- Hollow link between a robot's roll reducer and its wrist. Positions are from the wrist centre, backward.
- Wrist: flat face at 190 mm with a 62 mm recess, 12 tapped M6 on 74 mm and two 8 mm dowel holes on 86 mm. The recess is free for 4.05 mm, down to a shimmed bearing sleeve that the link must keep in but not press on. Its screws must be reached from the rear, through the link.
- Roll reducer: seat at 740 mm, flange 175 mm across, 12 M8 on 158 mm. Its body, 140 mm across, reaches 60 mm into the link.
- A 35 mm drive tube turns along the middle.
- A homing gauge needs a 6 mm pin hole in the side, 714 mm back and level with the axis, its mouth 91 mm out. On the same side, 640 mm back, goes an M10 drain.
- Working limit, set by the reducer's bearings: a side force 175 mm ahead of the wrist centre that makes 2,000 N m at the reducer seat.
- Paint hoses lie along the outside; smooth, easy to wipe.
- 800 a year.

The two ends set the inside. Toward the wrist, 12 screw heads on a 74 mm circle need about 85 mm, so the bore is 87 mm and a long driver runs straight to them. Toward the rear it widens to 143 mm for the reducer body.

With 7 mm of wall the slim part is 101 mm outside. The force is 2,000 / 0.915 = 2,190 N. Where the taper starts, 492 mm back, it bends the link with 1,460 N m. A section modulus of 45,500 mm³ makes that 32 MPa, modest for A356. If it were slim all the way from the wrist face to the reducer, the link would give 2,190 × (915³ - 365³) / (3 × 72,000 × 2,300,000) = 3.2 mm at the force. With its taper it gives less, stiff enough for spraying, so weight stays the main concern.

It is sand-cast lying, round one core, and machined at both ends. The front has an 18 mm flange with a 62 mm spigot, and a groove cut behind it gives the screw heads a flat seat. The rear takes the reducer's pilot and 12 M8. The outside stays round and smooth, apart from small pads for a drain and a gauge.

CAD program (build123d, mm):

```python
"""Forearm."""

import math
from typing import NamedTuple
from build123d import *

FOREARM = 1025
PITCH = {3: 0.5, 4: 0.7, 5: 0.8, 6: 1, 8: 1.25, 10: 1.5, 12: 1.75, 16: 2, 20: 2.5, 24: 3}  # ISO 261
CLEAR = {3: 3.4, 4: 4.5, 5: 5.5, 6: 6.6, 8: 9, 10: 11, 12: 13.5, 16: 17.5, 20: 22}  # ISO 273
SINK = {4: 8, 5: 10, 6: 11, 8: 15, 10: 18, 12: 20, 16: 26, 20: 40}
DRAFT = 1.5
LEAD_IN = 0.5
PILOT_PLAY = 0.1
WAYS = {"+X": (1, 0, 0), "-X": (-1, 0, 0), "+Y": (0, 1, 0), "-Y": (0, -1, 0), "+Z": (0, 0, 1), "-Z": (0, 0, -1)}


class Seat(NamedTuple):
    """A round face or bore that looks along up: its floor lies at level and its mouth rise above that. island leaves a spigot."""
    name: str
    up: str
    level: float
    d: float
    rise: float
    at: tuple = (0, 0)
    fit: bool = False
    island: float = 0


class Flat(NamedTuple):
    """A milled face, pocket or keyway between the limits u and v, with corners of radius r."""
    name: str
    up: str
    level: float
    u: tuple
    v: tuple
    rise: float
    r: float = 11


class Holes(NamedTuple):
    """Holes from level inward: "tap", "clear" (for that screw), "drill" or "ream". sink is the height of a counterbore above level, and run_out how far the drill goes past the reamer."""
    name: str
    up: str
    level: float
    at: list
    kind: str
    size: float
    depth: float
    sink: float = 0
    sink_d: float = 0
    run_out: float = 1


class Groove(NamedTuple):
    """An undercut in a bore, from level to rise above it."""
    name: str
    up: str
    level: float
    d: float
    rise: float
    bore: float
    at: tuple = (0, 0)


class Reducer(NamedTuple):
    """A reducer unit; heights run from the seat of its flange toward the output."""
    name: str
    od: float
    flange: float
    pilot: float
    below: float
    body: float
    top: float
    out_d: float
    out_z: float
    bolts: tuple
    out_bolts: tuple
    grams: tuple


def ring(pcd, count, at=(0, 0), start=None):
    """Evenly spaced points on a bolt circle, half a step off the first axis unless start is given."""
    return [polar(pcd / 2, (180 / count if start is None else start) + 360 * k / count, at) for k in range(count)]


def polar(radius, angle, at=(0, 0)):
    return (at[0] + radius * math.cos(math.radians(angle)), at[1] + radius * math.sin(math.radians(angle)))


def gauge_hole(up, level, at, depth=7):
    """One on each side of every joint. With the axis at zero the two lie in one plane with it, and take the pins of the homing gauge"""
    return Holes("gauge hole", up, level, [at], "ream", 6, depth, run_out=0.2)


def sleeve(bore, od, z0, z1):
    return [(bore / 2, z0), (od / 2, z0), (od / 2, z1), (bore / 2, z1)]


J4_GEAR = Reducer("cycloidal reducer, hollow, size 170, 69 to 1, 420 N m, bore 46, sealed, with two main roller bearings for 2000 N m of tilt", 175, 14, 140, 60, 140, 22, 120, 31, (158, 12, 8), (98, 12, 8), (3800, 5300, 1600))
NOSE = -262
J4_SEAT = NOSE + 8
WRIST_JOINT, WRIST_SPIGOT, ROOT = 190, 4, FOREARM + J4_SEAT - J4_GEAR.out_z
FOREARM_SKIN = [(0, WRIST_JOINT - 11, 0), (52, WRIST_JOINT - 3, 0), (52, WRIST_JOINT + 16, 10), (50.5, WRIST_JOINT + 24, 10), (50.5, 492, 200), (79, 628, 80), (79, ROOT - 30, 8), (88, ROOT - 22, 4), (88, ROOT + 2, 0), (0, ROOT + 14, 0)]
FOREARM_CORE = [(0, WRIST_JOINT - 64, 0), (25, WRIST_JOINT - 60, 0), (25, WRIST_JOINT + 21, 0), (43.5, WRIST_JOINT + 21, 3), (43.5, 494, 200), (71.5, 630, 70), (71.5, ROOT - 20, 4), (67, ROOT - 14, 4), (67, ROOT + 70, 0), (0, ROOT + 80, 0)]
WRIST_BOLTS, WRIST_DOWELS, WRIST_FLANGE = ring(74, 12), ring(86, 2, start=0), 18  # a long straight driver reaches the screws through the forearm, before the J4 reducer closes it
FOREARM_PAD = ((ROOT - 40, ROOT - 12), (-91, -76))  # for the homing gauge's hole
DRAIN_AT = (640, -33)
FOREARM_JIG_HOLES = [Holes("drain", "-Y", -78, [DRAIN_AT], "tap", 10, 24), gauge_hole("-Y", FOREARM_PAD[1][0], (sum(FOREARM_PAD[0]) / 2, 0))]
FOREARM_CUTS = [
    Seat("root face", "+X", ROOT, 190, 5), Seat("reducer pilot", "+X", ROOT - 20, J4_GEAR.pilot + PILOT_PLAY / 2, 20, fit=True),
    Holes("reducer screws", "+X", ROOT, ring(*J4_GEAR.bolts[:2]), "tap", 8, 18),
    Seat("spigot end", "-X", WRIST_JOINT - WRIST_SPIGOT, 112, 4), Seat("wrist face", "-X", WRIST_JOINT, 112, WRIST_SPIGOT, island=61.96), Seat("bore", "-X", WRIST_JOINT + 23, 54, 27),
    Groove("seat of the wrist screws", "-X", WRIST_JOINT + WRIST_FLANGE + 6, 86, 6, 54),
    Holes("wrist screws", "-X", WRIST_JOINT, WRIST_BOLTS, "clear", 6, WRIST_FLANGE + 1), Holes("dowels", "-X", WRIST_JOINT, WRIST_DOWELS, "ream", 8, 11), *FOREARM_JIG_HOLES]


def point(up, level, at=(0, 0)):
    """The point at level on the axis of up, with at on the two other axes."""
    p = list(at)
    p.insert("XYZ".index(up[1]), level)
    return tuple(p)


def spot(up, level, at=(0, 0), turn=0):
    """A place at that point, with its z along up."""
    return Plane(point(up, level, at), x_dir=point(up, 0, (1, 0)), z_dir=WAYS[up]).location * Rot(0, 0, turn)


def outline(corners):
    """A sketch through corners (u, v) or (u, v, radius)."""
    if sum(a[0] * b[1] - a[1] * b[0] for a, b in zip(corners, corners[1:] + corners[:1])) < 0:
        corners = corners[::-1]
    bends = []
    for a, b, c in zip(corners[-1:] + corners, corners, corners[1:] + corners[:1]):
        here, r = Vector(b[:2]), b[2] if len(b) > 2 else 0
        p, q = (Vector(a[:2]) - here).normalized(), (Vector(c[:2]) - here).normalized()
        half = math.radians(p.get_angle(q)) / 2
        bends.append([here + p * (r / math.tan(half)), here + (p + q).normalized() * (r / math.sin(half) - r), here + q * (r / math.tan(half))] if r else [here])
    with BuildSketch() as sketch:
        with BuildLine():
            for bend, following in zip(bends, bends[1:] + bends[:1]):
                if len(bend) > 1:
                    ThreePointArc(*bend)
                if (following[0] - bend[-1]).length > 1e-6:
                    Line(bend[-1], following[0])
        make_face()
    face = sketch.face()
    return face if face.normal_at().Z > 0 else -face


def oblong(u, v, r=0):
    return [(u[0], v[0], r), (u[1], v[0], r), (u[1], v[1], r), (u[0], v[1], r)]


def seen_from(up, corners):
    """Corners on the two other axes, as they lie in spot(up, ...)."""
    return [(c[0], c[1] if up in ("+X", "-Y", "+Z") else -c[1], *c[2:]) for c in corners]


def slab(up, level, corners, height, draft=DRAFT, edge=0):
    """An outline drawn from level along up, with draft, and its far edge rounded."""
    with BuildPart() as part:
        extrude(outline(seen_from(up, corners)), height, taper=draft)
        if edge:
            fillet(part.faces().sort_by(Axis.Z)[-1].edges(), edge)
    return spot(up, level) * part.part


def turned(profile, up="+Z", at=(0, 0)):
    """A profile (r, z) revolved about the axis up through at."""
    with BuildPart() as part:
        revolve(Plane.XZ * outline(list(profile)), Axis.Z)
    return spot(up, 0, at) * part.part


def drilled(holes):
    """Diameter and depth of the drill that makes or opens these holes."""
    if holes.kind == "tap":
        return round(holes.size - PITCH[holes.size] + 0.01, 1), holes.depth + 2 * PITCH[holes.size]
    if holes.kind == "ream":
        return round(holes.size - 0.2, 1), holes.depth + holes.run_out
    return CLEAR[holes.size] if holes.kind == "clear" else holes.size, holes.depth


def machine(features):
    """Cuts faces, bores, grooves and holes from the part that is being built."""
    cutters = []
    for f in features:
        if isinstance(f, Flat):
            cutters.append(slab(f.up, f.level, oblong(f.u, f.v, f.r), f.rise, 0))
            continue
        if isinstance(f, Holes):
            d, deep = drilled(f)
            profile = [(0, -deep - d / 2 / math.tan(math.radians(70))), (d / 2, -deep)]
            profile += [(d / 2, -f.depth), (f.size / 2, -f.depth), (f.size / 2, 0)] if f.kind in ("tap", "ream") else [(d / 2, 0)]
            profile += [((f.sink_d or SINK[f.size]) / 2, z) for z in (0, f.sink) if f.sink] + [(0, f.sink)]
        elif isinstance(f, Seat) and f.fit:
            profile = [(0, 0), (f.d / 2, 0), (f.d / 2, f.rise - LEAD_IN), (f.d / 2 + LEAD_IN, f.rise), (0, f.rise)]
        elif isinstance(f, Seat) and f.island:
            profile = [(f.island / 2, 0), (f.d / 2, 0), (f.d / 2, f.rise), (f.island / 2 - LEAD_IN, f.rise), (f.island / 2, f.rise - LEAD_IN)]
        else:
            profile = sleeve(0, f.d, 0, f.rise)
        cutter = turned(profile)
        cutters += [spot(f.up, f.level, at) * cutter for at in (f.at if isinstance(f, Holes) else [f.at])]
    if cutters:
        add(cutters, mode=Mode.SUBTRACT)


def finished(blank, cuts=(), *cores):
    with BuildPart() as piece:
        add(blank)
        for core in cores:
            add(core, mode=Mode.SUBTRACT)
        machine(cuts)
    return piece.part


def forearm_skin():
    with BuildPart() as forearm:
        add(turned(FOREARM_SKIN, "+X"))
        add([slab(up, 0, oblong(*FOREARM_PAD, 3), 14, edge=2) for up in ("+Z", "-Z")])
        add(slab("-Z", 0, oblong((DRAIN_AT[0] - 13, DRAIN_AT[0] + 13), (-78, -50), 5), 14 - DRAIN_AT[1], edge=4))
    return forearm.part


result = finished(forearm_skin(), FOREARM_CUTS, turned(FOREARM_CORE, '+X'))
```
